Two free-running wheels carry the rear of a stand-on trolley, one outside each leg of a welded fork. The axle joins them and does not turn.

From the middle of the axle, the fork's legs are 8 mm plates between 60 and 68 mm on each side. The axle is welded into their 20.4 mm holes; their lower ends are 40 mm wide. Each wheel's hub runs from 78 to 118 mm and has two 6002 bearings, bore 15 mm, with a sleeve between their inner rings. The rings must be clamped, and a wheel must come off with one tool for a puncture.

Worst load: 2,500 N upward at the middle of one hub, when a single wheel meets a kerb. Water and salt are normal. Make 300 a year.

The overhung hub sets the sizes. At the leg's face the moment is 2,500 × 30 mm = 75 N m, which gives 95 MPa in a 20 mm bar. The bearings fix the journal at 15 mm. At its shoulder, 20 mm from the load, 50 N m gives 151 MPa. S355 covers both by more than two.

So it is a 20 mm bright bar, 235 mm long, with both ends turned in a collet. The middle stays as drawn; only the seats need accuracy. The journals are 14.99 mm, a slip fit, so a wheel comes off by hand. That lasts only if they are kept from rust: bare steel would seize to the rings in salt, and paint does not fit in 0.01 mm. So both ends are masked from the shoulders outward when the fork is painted, and the journals are greased each time a wheel goes on.

Each shoulder stands at 78 mm and stops the inner ring 10 mm clear of the fork. The bar ends at 117.5 mm, half a millimetre short of the hub, so that a washer can press on the ring and not on the axle. The 18 × 1.6 mm penny washer planned here is too thin for that: it spans the 15 mm bore and dishes onto the axle at about 2 kN, while the M6 screw pulls about 7.5 kN at 9 N m. So the designer of the wheel's fixings is asked for a steel washer 18 mm across and 4 mm thick, with a 6.4 mm hole. Its strength grows with the square of its thickness, to 2 × (4 / 1.6)² = 12.5 kN, so it stays flat. The axle suits it: an M6 × 16 screw still has 11.5 mm of thread in the bar. An M6 thread, 18 mm deep, takes the one screw that holds each wheel. A 0.8 mm chamfer leads the bearings on.

The part in CadQuery (millimetres):

```python
"""Rear axle, about its middle; z runs along it, which is across the trolley."""

import cadquery as cq

REAR_TRACK = 196
WHEEL_BEARING = (15, 32, 9, 20.4)
SLIP = 0.01
REAR_AXLE_D, HUB_W, AXLE_THREAD = 20, 40, 18

AXLE_SHOULDER, AXLE_HALF = (REAR_TRACK - HUB_W) / 2, (REAR_TRACK + HUB_W) / 2 - 0.5

journal = (WHEEL_BEARING[0] - SLIP) / 2  # masked when the fork is painted, and greased under the wheel
axle = (
    cq.Workplane("XY")
    .circle(REAR_AXLE_D / 2)
    .extrude(AXLE_SHOULDER, both=True)
    .union(cq.Workplane("XY").circle(journal).extrude(AXLE_HALF, both=True))
    .faces("<Z or >Z")
    .edges()
    .chamfer(0.8)
)
axle = axle.faces(">Z").workplane(origin=(0, 0, 0)).hole(2 * 3, AXLE_THREAD)
axle = axle.faces("<Z").workplane(origin=(0, 0, 0)).hole(2 * 3, AXLE_THREAD)

result = axle
```
